Feeds enter our bioreactor through a hose connection in the lid; please design it. The lid is 11 mm thick, and heights are from its top face.

The port is an 11.5 mm bore from the underside up to -6.5. Above that it is an 11.3 mm hole with two flats 10.2 apart, and the corners where the flats meet the round have a 2.1 mm radius. The fitting goes in from below and seals in the bore with a 9 x 1.5 O-ring. An M10 x 1 nut, 4 mm high, draws it up from above with 3 N m, and the fitting must not turn with the nut. The nut has to go on over the hose end.

The hose is silicone with a 6 mm bore, pushed on by hand and pulled off for washing. Culture vapour and medium touch the inside. Pressure is 0.5 bar, and steam reaches 121 °C. Two per lid, 600 a year.

The fitting is one piece of 316L, turned from bar, with two flats milled on it, then electropolished.

A 14 mm flange, 3 mm thick, bears on the underside. Just above it the O-ring groove leaves 1.2 mm for the 1.5 mm cord, a 20% squeeze that does not depend on the nut. Flats 10.1 apart lie in the port's flats over 3.5 mm of height and take the nut's torque.

The nut pulls with about 3 / (0.2 x 0.010) = 1,500 N. The weakest section is the thread relief, 8.4 mm outside and 5 mm inside: 36 mm², so 42 MPa.

The hose end has two barbs with 7.6 mm crests, which stretch a 6 mm hose by 27%. They still pass through the nut's thread. The 6.8 mm neck leaves 0.9 mm of wall round the 5 mm bore. At 24 mm high, the end stands 20 mm clear of the nut, room for both barbs and a grip on the hose.

The model, in CadQuery:

```python
"""Long nipple."""

import cadquery as cq

EDGE = 0.5
UNDERCUT, RELIEF = 0.8, 2  # depth and width at the end of a thread
PLAY = 0.1  # of a spigot in its bore
SQUEEZE, GROOVE_W = 0.8, 1.4  # an O-ring's fitted height and its groove's width, in cords
PLATE_T = 11
SMALL_HOLE = 11.5
KEYHOLE_FLATS = 10.2
FLANGE_D = 14
FLANGE_T = 3
STEM_THREAD = (10, 1)
NIPPLE_Z = 5
STEM_RING = (9, 1.5)
STEM_RING_Z = -8.7
STEM_THREAD_Z = -1
STEM_KEY_D, STEM_KEY_Z, STEM_FLATS = 11, -6.8, KEYHOLE_FLATS - PLAY  # lies in the plate's keyhole
FLANGE_Z = -PLATE_T - FLANGE_T
NIPPLE_D, NIPPLE_NECK, NIPPLE_BORE = 7.6, 6.8, 5  # for hose of 6 bore
LONG_H = 24
BARB, BARB_PITCH = (2, 3, 4.5), 6  # from the tip to the ends of its lead-in, crest and back


def groove(bore, ring, z):
    """Points of an O-ring's groove in a spigot that enters this bore."""
    skin, root, half = (bore - PLAY) / 2, bore / 2 - SQUEEZE * ring[1], GROOVE_W * ring[1] / 2
    return [(skin, z - half), (root, z - half), (root, z + half), (skin, z + half)]


def flanged(flange_d, flange_t, hole, ring, ring_z, top):
    """Points of what enters the plate from below: a flange, and a spigot with an O-ring groove."""
    rim, skin, foot = flange_d / 2, (hole - PLAY) / 2, -PLATE_T - flange_t
    return [(rim - EDGE, foot), (rim, foot + EDGE), (rim, -PLATE_T), (skin, -PLATE_T), *groove(hole, ring, ring_z), (skin, top)]


def threaded(thread, relief_z, thread_z, top):
    """Points of a relief and the thread above it."""
    r = thread[0] / 2
    return [(r - UNDERCUT, relief_z), (r - UNDERCUT, thread_z), (r, thread_z), (r, top - UNDERCUT), (r - UNDERCUT, top)]


def barbs(crest, neck, top, count):
    tips = [top - k * BARB_PITCH for k in reversed(range(count))]
    return [p for tip in tips for p in ((neck / 2, tip - BARB[2]), (crest / 2, tip - BARB[1]), (crest / 2, tip - BARB[0]), (neck / 2, tip))]


def flats(across, low, high):
    """What two flats take away."""
    return (
        cq.Workplane("XY", origin=(0, 0, low))
        .pushPoints([(-across, 0), (across, 0)])
        .box(across, 2 * across, high - low, centered=(True, True, False))
    )


def make_insert(thread_top, *rest):
    """The stem of a small port's insert; rest are the points from the top of its thread back to its foot."""
    relief = STEM_THREAD_Z - RELIEF
    points = [
        *flanged(FLANGE_D, FLANGE_T, SMALL_HOLE, STEM_RING, STEM_RING_Z, STEM_KEY_Z),
        (STEM_KEY_D / 2, STEM_KEY_Z),
        (STEM_KEY_D / 2, relief),
        *threaded(STEM_THREAD, relief, STEM_THREAD_Z, thread_top),
        *rest,
    ]
    return (
        cq.Workplane("XZ")
        .polyline(points)
        .close()
        .revolve(360, (0, 0, 0), (0, 1, 0))
        .cut(flats(STEM_FLATS, STEM_KEY_Z, relief))
    )


top = LONG_H
count = 2

result = make_insert(
    NIPPLE_Z,
    (NIPPLE_NECK / 2, NIPPLE_Z),
    *barbs(NIPPLE_D, NIPPLE_NECK, top, count),
    (NIPPLE_BORE / 2, top),
    (NIPPLE_BORE / 2, FLANGE_Z),
)
```
